The drives of a wearable hand lie in a tray that needs a lid, five a year; from the middle of the tray's front edge, x runs rearward, and the tray is 243.3 mm long, 92.4 wide at x 11 to 44, 78 at x 88 to 162 and 84 at the rear, with M3 threaded posts, whose tops stand 29.6 mm from the tray's underside, at x 4.8, y ±32, at x 113.8, y 8 and at x 238.8, y 0. Lines enter at the front within y ±21, up to 7.5 mm deep, and a thin lead at the rear at y -16, 4 mm deep, both counted from that underside; a control panel looks out at the +y side from x 96 to 133, and a battery at x 188 to 242, y 4.6 to 40.4, with its plug at x 170, must come out without removing the lid. The contents give off 3 W, and a wrist bar stands 2.2 mm ahead of the tray. A separate door closes the way to the battery and its plug: it hooks under the roof's rear edge and is held by an M3 screw at x 153.8, y 23.

The lid is one shell in PLA, printed on its roof, so the walls rise without support. Walls and roof are 1.6 mm, with 0.3 mm of play round the tray; that leaves 0.3 mm to the wrist bar.

The front posts get round 3.4 mm holes. The other two get slots 4.8 mm long, in which a 3 mm screw can shift 0.9 mm either way. With the 0.2 mm in the front holes, a lid may be 1.1 mm too long over the 234 mm span of posts. One that is too short can use only 0.5 mm, which is 0.3 mm of play at the rear and 0.2 mm in the front holes, before its rear wall meets the tray. Print lid and tray in the same PLA and at the same scale, so that they shrink alike.

Cut-outs in the rim pass the lines and the lead, and one in the side wall frees the controls. The roof is open over the battery and forward to x 159, so fingers reach the plug as well. Just ahead of that opening a boss takes a threaded insert for the door's screw.

Three rows of seven slots, 2 x 20 mm, give about 8 cm² for the 3 W to escape. The outer edge is chamfered 1.2 mm, since it lies near clothing.

The part in CadQuery (millimetres):

```python
"""Drive cover: the lid of the tray, which is called the carrier here.

x runs forward, with the tray's front edge at x = 1.8, so a place x rearward of that edge is at 1.8 - x here; y is the same.
The lid lies on its roof, as printed: the roof's outer face is at z = -46.7, and the tray's underside at z = -15.5.
"""

import cadquery as cq

M3_CLEAR = 3.4
LEAD_IN = 0.3
INSERT_D = 4
INSERT_HOLE_L = 7
POST_D = 8
WRIST_U = 7
WRIST_WAY_HALF = 21
BAR_WALL_W = (-0.5, -26)
BOARD_FACE, BOARD_T = -9, 4
BOARD_BACK = BOARD_FACE - BOARD_T
BINDING_T = 0.5
STRAP_T = 2
ELECTRODE_LEAD = (-258, -16)
SPACER_T = BINDING_T + STRAP_T
FLOOR_T = 2
CARRIER_H = 29.6
COVER_T = 1.6
COVER_PLAY = 0.3
COVER_SLOT = 4.8
FLOOR_UNDER = BOARD_BACK - SPACER_T
FLOOR, ROOF_W = FLOOR_UNDER - FLOOR_T, FLOOR_UNDER - CARRIER_H
CARRIER_EDGE = [(1.8, 35), (-9, 46.2), (-42, 46.2), (-72, 42.5), (-86, 39), (-160, 39), (-182, 42), (-241.5, 42)]
NOSE_POSTS = [(-3, 32), (-3, -32)]
STRAP_POSTS = [(-112, 8), (-237, 0)]
BATTERY_AT = (-213, 22.5)
BATTERY_SIZE = (53, 35, 17)
BATTERY_PLAY = 0.4
RIM_T = 1.6
WELL_U, WELL_V = ([middle + side * (size / 2 + BATTERY_PLAY) for side in (-1, 1)] for middle, size in zip(BATTERY_AT, BATTERY_SIZE))
HATCH_U = -157
DOOR_SCREW = (-152, 23)
DOOR_BOSS_H = 6
COVER_CHAMFER = 1.2
PUMP_AT = (-211, -28)
PANEL_V = 32.5
PANEL_RIBS = (-95, -113.2, -130.6)
PANEL_RIB_T = 1.6
VENT_U, VENT_SIZE, VENT_PITCH, VENT_COUNT = -62, (2, 20), 5, 7


def slab(x, y, z):
    """A box between the pairs x, y and z; a single number stands for plus and minus."""
    x, y, z = ((-s, s) if isinstance(s, (int, float)) else s for s in (x, y, z))
    size = [abs(b - a) for a, b in (x, y, z)]
    return cq.Workplane("XY").box(*size, centered=False).translate((min(x), min(y), min(z)))


def outline(w, grow):
    """The carrier's outline at height w, grown all round."""
    corners = CARRIER_EDGE + [(u, -v) for u, v in CARRIER_EDGE[::-1]]
    wire = cq.Wire.makePolygon([cq.Vector(u, v, w) for u, v in corners], close=True)
    wire = wire.fillet2D(3, wire.Vertices())
    return cq.Workplane("XY", origin=(0, 0, w)).add(wire).toPending().offset2D(grow)


PANEL_U = (PANEL_RIBS[0] + PANEL_RIB_T / 2, PANEL_RIBS[-1] - PANEL_RIB_T / 2)


def over_battery(grow, u, v):
    """The carrier's outline through the cover's roof, grown all round: its corner behind u and beyond v."""
    corner = slab(
        (u - 2 * BATTERY_SIZE[0], u), (v, v + 2 * BATTERY_SIZE[1]), (ROOF_W - COVER_T, ROOF_W)
    ).edges("|Z").fillet(2)
    return outline(ROOF_W - COVER_T, grow).extrude(COVER_T).intersect(corner)


rim = FLOOR_UNDER - 0.3
outer = ROOF_W - COVER_T

part = (
    outline(outer, COVER_PLAY + COVER_T)
    .extrude(rim - outer)
    .faces("<Z")
    .edges()
    .chamfer(COVER_CHAMFER)
    .cut(outline(ROOF_W, COVER_PLAY).extrude(rim - ROOF_W))
    .cut(slab((0, WRIST_U), WRIST_WAY_HALF, (rim, BAR_WALL_W[1] + 1)))
    .cut(slab((CARRIER_EDGE[-1][0] - 5, CARRIER_EDGE[-1][0]), (ELECTRODE_LEAD[1] - 2, ELECTRODE_LEAD[1] + 2), (rim, FLOOR - 4)))
    .cut(slab((PANEL_U[0] - PANEL_RIB_T, PANEL_U[1] + PANEL_RIB_T), (PANEL_V, 2 * PANEL_V), (rim, ROOF_W)))
    .cut(over_battery(-RIM_T, HATCH_U, WELL_V[0]))
    .cut(slab(WELL_U, WELL_V, (ROOF_W, outer)))
)

door_boss = cq.Workplane("XY", origin=(*DOOR_SCREW, outer)).circle(POST_D / 2).extrude(DOOR_BOSS_H)
part = (
    part.union(door_boss)
    .faces("<Z")
    .workplane(origin=(*DOOR_SCREW, outer))
    .cskHole(INSERT_D, INSERT_D + 2 * LEAD_IN, 90, depth=INSERT_HOLE_L)
)

vents = [
    (u + (i - (VENT_COUNT - 1) / 2) * VENT_PITCH, v)
    for u, v in ((VENT_U, 26), (VENT_U, -26), (PUMP_AT[0], -18))
    for i in range(VENT_COUNT)
]
roof = cq.Workplane("XY", origin=(0, 0, outer))
result = (
    part.cut(roof.pushPoints(NOSE_POSTS).circle(M3_CLEAR / 2).extrude(COVER_T))
    .cut(
        cq.Workplane("XY", origin=(0, 0, outer))
        .pushPoints(STRAP_POSTS)
        .slot2D(COVER_SLOT, M3_CLEAR)
        .extrude(COVER_T)
    )
    .cut(
        cq.Workplane("XY", origin=(0, 0, outer))
        .pushPoints(vents)
        .slot2D(VENT_SIZE[1], VENT_SIZE[0], 90)
        .extrude(COVER_T)
    )
)
```
